- Turning top of a rotary stage: 10 kg payload, 540 deg/s, clear bore 107. Heights in mm from mounting face, at most 27.
- Fixtures: M5 screws entering 5 to 7: six on 171 diameter from 0°, six on 180 from 30°, four on 176 x 98. Dowels of 5, 156 apart. Window holder: six M3 on 125.
- Steel bearing ring: bore 130, z 5.5 to 13.5, shoulder to 133.5; clamped from below by eighteen M3 on 122.
- Magnet ring: 159.6 to 203, seat z 13.8; on 165, eight M2.5 from 22.5°, pins of 2.5 at 45° and 135°. Pull 320 N down.
- Scale: 222.8 diameter, z 12.5 to 17.5; 15° taper, 206.4 at z 13.8; on 214, twelve M3 from 3.5°, a pin at 45°.
- Fixed parts: clamp, 142 to 158, top z 16.5; wall, 224.4 to 230, top z 20.5.
- Warms by up to 25 K. Dusty air. 150 yearly.

Nearly every working surface is round about one axis, so I turn hub and top as one piece of 6061-T6, then mill the pad and drill the holes.

The top face is at z 24. An M5 thread 7 deep with 1.2 run-out then leaves 2 mm of metal over the magnet ring's seat. A groove up to z 17 clears the fixed clamp by 0.5.

Aluminium outgrows the steel ring by about 1.4 µm a kelvin on 130 mm. The hub is therefore 129.95 in diameter: 0.05 of play, held within 0.01, outlasts the 25 K rise. Below the seat a 129.8 pilot enters the bearing 9 mm before home, just before the scale reaches the wall's top at 8 mm.

The scale touches only its taper; the step above it stays 0.5 clear, so the screws can centre it. The rim is 2 mm thick and runs 0.7 above the wall, which keeps falling dirt out without contact. It does not keep out fine dust: in dusty air that drifts through the open gap to the scale, which must be inspected and wiped at intervals.

The part in CadQuery (millimetres):

```python
"""Table."""

from math import cos, radians, sin, tan
import cadquery as cq

HEIGHT = 24
TABLE_R = 115
APERTURE_R = 53.5
LAND_Z = 23.2  # the lands beside the pad, and the recess round the bore
RIM_Z = 21.2
RECESS_R = 65.5
PAD_R, PAD_WAIST, PAD_HOLLOW_R, PAD_CORNER_R = 114, 100, 275, 25
EDGE, LEAD_IN = 0.3, 0.5
LOAD_THREAD = 5
LOAD_DEPTH = 7  # blind, over a floor of 2 in the table itself: the work's screws enter 5 to 7
LOAD_R1, LOAD_R2, LOAD_COUNT = 85.5, 90, 6
LOAD_X, LOAD_Y = 88, 49
DOWEL_X, DOWEL_D = 78, 5  # H7, for ISO 2338 pins
DOWEL_DEPTH = 5  # blind
WINDOW_THREAD, WINDOW_R, WINDOW_COUNT = 3, 62.5, 6
WINDOW_DEPTH = 6
BEARING_IN_R = 65
BEARING_T = 8
BEARING_Z = 5.5
BEARING_TOP = BEARING_Z + BEARING_T
HUB_PLAY = 0.05  # on the diameter at 20 C, turned to suit the measured bore within 0.01: the aluminium hub grows into it when warm
HUB_SEAT_R = BEARING_IN_R - HUB_PLAY / 2
SHOULDER_IN_R = 66.75
CLAMP_THREAD, CLAMP_SCREWS = 3, 18  # at 0.55 N m inside and 0.7 outside they press both rings alike, with 10 kN
INNER_SCREW_R = 61
CLAMP_THREAD_DEPTH = 7
OUTER_LIP_T = 3
RING_RELIEF = 0.5
HUB_END_Z, HUB_LIP_R, HUB_FACE_Z = 1, 55.5, 4.5
HUB_PILOT_R, HUB_PILOT_LONG = BEARING_IN_R - 0.1, 2.5  # it enters the bearing before the scale comes down to the wall
BOSS_R = 79
GROOVE_R, GROOVE_Z = BOSS_R + 0.8, BEARING_TOP + OUTER_LIP_T + RING_RELIEF  # the outer clamp's room in the table
SCREW = 2.5  # the usual screw of the stage
FLOOR_Z, COIL_T, BOARD_T, MAGNET_T, YOKE_T = 2.8, 2.5, 0.8, 2.5, 2.3
FILM_T = 0.1  # self-adhesive polyester of class 130, with its adhesive
AIR_GAP = 0.8  # the bond lines of yoke and magnets come off it
BOND, COIL_BOND = 0.05, 0.1  # epoxy under each lamination, and between the coils and the board with its tracks
BED = 0.15  # wet epoxy under the coil unit takes up the stack's scatter, so that the board seats on its ledge alone
LAMINATIONS, LAMINATION_T = 3, 0.5  # they close the flux above the aluminium floor, at 1.2 T
IRON_TOP = FLOOR_Z + LAMINATIONS * (BOND + LAMINATION_T)
FILM_Z = IRON_TOP + BED
COIL_Z = FILM_Z + FILM_T
BOARD_Z = COIL_Z + COIL_T + COIL_BOND
BOARD_TOP = BOARD_Z + BOARD_T
MAGNET_Z = BOARD_TOP + FILM_T + AIR_GAP
YOKE_Z = MAGNET_Z + MAGNET_T
YOKE_SEAT_Z = YOKE_Z + YOKE_T
YOKE_SCREW_R, YOKE_SCREWS, YOKE_THREAD_DEPTH = 82.5, 8, 5.5
YOKE_PIN_ANGLES = (45, 135)  # not opposite, so that the magnet ring fits one way only
PIN_D = 2.5
PIN_DEPTH = 3
PIN_SEAT_D = PIN_D - 0.02
SCALE_OUT_R, SCALE_Z, SCALE_T = 111.4, 12.5, 5  # 35,000 lines of 20 microns
SCALE_TOP = SCALE_Z + SCALE_T
SCALE_IN_R, SCALE_TAPER = 103.2, 15  # the ring sits on a taper without play; drawing one screw tighter shifts it by microns
STEP_Z = SCALE_TOP + 0.5  # the ring floats under the table's step
TAPER_TOP_R = SCALE_IN_R + (STEP_Z - YOKE_SEAT_Z) * tan(radians(SCALE_TAPER))
INDEX_ANGLE = 45  # a pin clocks the ring's index mark
SCALE_THREAD, SCALE_SCREW_R, SCALE_SCREWS, SCALE_START = 3, 107, 12, 3.5
TAP_DRILL = {2: 1.6, 2.5: 2.05, 3: 2.5, 5: 4.2}
RUN_OUT = {2.5: 1, 3: 1, 5: 1.2}  # drilled this much deeper than tapped
REAM_DRILL, REAM_RUN_OUT = {PIN_SEAT_D: 2.3, DOWEL_D: 4.8}, 0.5


def polar(r, angle):
    return r * cos(radians(angle)), r * sin(radians(angle))


def angles(count, start=0):
    return [start + 360 * k / count for k in range(count)]


def bolt_circle(r, count, start=0):
    return [polar(r, a) for a in angles(count, start)]


def pair(x, y):
    return [(-x, y), (x, y)]


def corners(x, y):
    return [(x, y), (-x, y), (-x, -y), (x, -y)]


LOAD_HOLES = bolt_circle(LOAD_R1, LOAD_COUNT) + bolt_circle(LOAD_R2, LOAD_COUNT, 180 / LOAD_COUNT) + corners(LOAD_X, LOAD_Y)
DOWEL_HOLES = pair(DOWEL_X, 0)
WINDOW_HOLES = bolt_circle(WINDOW_R, WINDOW_COUNT, 180 / WINDOW_COUNT)
SCALE_HOLES = bolt_circle(SCALE_SCREW_R, SCALE_SCREWS, SCALE_START)
INNER_HOLES = bolt_circle(INNER_SCREW_R, CLAMP_SCREWS)
YOKE_HOLES = bolt_circle(YOKE_SCREW_R, YOKE_SCREWS, 180 / YOKE_SCREWS)
YOKE_PINS = [polar(YOKE_SCREW_R, a) for a in YOKE_PIN_ANGLES]
INDEX_PIN = polar(SCALE_SCREW_R, INDEX_ANGLE)


def at(points, z):
    return cq.Workplane("XY", origin=(0, 0, z)).pushPoints(points)


def under(points, z):
    """Places on a face that looks down."""
    plane = cq.Plane(origin=(0, 0, z), xDir=(1, 0, 0), normal=(0, 0, -1))
    return cq.Workplane(plane).pushPoints([(x, -y) for x, y in points])


def tapped_hole(places, d, depth):
    """A blind thread at each of the places, with its run-out."""
    thread = places.circle(d / 2).extrude(-depth)
    drill = places.circle(TAP_DRILL[d] / 2).extrude(-(depth + RUN_OUT[d]))
    return thread.union(drill)


def reamed_hole(places, d, depth):
    """A blind reamed hole at each of the places, with its run-out."""
    seat = places.circle(d / 2).extrude(-depth)
    drill = places.circle(REAM_DRILL[d] / 2).extrude(-(depth + REAM_RUN_OUT))
    return seat.union(drill)


def turned(profile):
    """A half section (radius, height), revolved about Z."""
    return cq.Workplane("XZ").polyline(profile).close().revolve(360, (0, 0, 0), (0, 1, 0))


def pad_outline():
    return (
        cq.Sketch()
        .circle(PAD_R)
        .parray(PAD_WAIST + PAD_HOLLOW_R, 0, 360, 4)
        .circle(PAD_HOLLOW_R, mode="s")
        .reset()
        .vertices()
        .fillet(PAD_CORNER_R)
        .reset()
    )


HUB_PILOT_TOP = HUB_FACE_Z + HUB_PILOT_LONG
HUB_SEAT = [  # lead-in, pilot, bearing seat and shoulder
    (HUB_PILOT_R - LEAD_IN, HUB_FACE_Z), (HUB_PILOT_R, HUB_FACE_Z + LEAD_IN), (HUB_PILOT_R, HUB_PILOT_TOP),
    (HUB_SEAT_R, HUB_PILOT_TOP + LEAD_IN), (HUB_SEAT_R, BEARING_TOP), (SHOULDER_IN_R, BEARING_TOP)]
SCALE_SEAT = [(SCALE_IN_R, YOKE_SEAT_Z), (TAPER_TOP_R, STEP_Z)]
TABLE_UNDERSIDE = [  # from the bore outward: lip, hub, yoke seat, taper, step and rim
    (APERTURE_R + EDGE, HUB_END_Z), (HUB_LIP_R - EDGE, HUB_END_Z), (HUB_LIP_R, HUB_END_Z + EDGE), (HUB_LIP_R, HUB_FACE_Z),
    *HUB_SEAT, (SHOULDER_IN_R, YOKE_SEAT_Z), *SCALE_SEAT,
    (SCALE_OUT_R, STEP_Z), (SCALE_OUT_R, RIM_Z), (TABLE_R - EDGE, RIM_Z), (TABLE_R, RIM_Z + EDGE)]

pad = (
    cq.Workplane("XY", origin=(0, 0, LAND_Z))
    .placeSketch(pad_outline().circle(RECESS_R, mode="s"))
    .extrude(HEIGHT - LAND_Z)
)
table = (
    turned(TABLE_UNDERSIDE + [(TABLE_R, LAND_Z - EDGE), (TABLE_R - EDGE, LAND_Z), (APERTURE_R + EDGE, LAND_Z),
                              (APERTURE_R, LAND_Z - EDGE), (APERTURE_R, HUB_END_Z + EDGE)])
    .union(pad)
    .cut(tapped_hole(at(LOAD_HOLES, HEIGHT), LOAD_THREAD, LOAD_DEPTH))
    .cut(reamed_hole(at(DOWEL_HOLES, HEIGHT), DOWEL_D, DOWEL_DEPTH))
    .cut(at(SCALE_HOLES, HEIGHT).circle(SCALE_THREAD / 2).extrude(-HEIGHT))
    .cut(tapped_hole(at(WINDOW_HOLES, LAND_Z), WINDOW_THREAD, WINDOW_DEPTH))
)

# Groove over the outer clamp, and the holes for the inner clamp, the yoke and the pins
groove = (
    cq.Workplane("XY", origin=(0, 0, GROOVE_Z))
    .circle(GROOVE_R)
    .circle(SHOULDER_IN_R)
    .extrude(YOKE_SEAT_Z - GROOVE_Z)
)
table = (
    table.cut(groove)
    .cut(tapped_hole(under(INNER_HOLES, HUB_FACE_Z), CLAMP_THREAD, CLAMP_THREAD_DEPTH))
    .cut(tapped_hole(under(YOKE_HOLES, YOKE_SEAT_Z), SCREW, YOKE_THREAD_DEPTH))
)
for points, z in ((YOKE_PINS, YOKE_SEAT_Z), ([INDEX_PIN], STEP_Z)):
    table = table.cut(reamed_hole(under(points, z), PIN_SEAT_D, PIN_DEPTH))

result = table
```
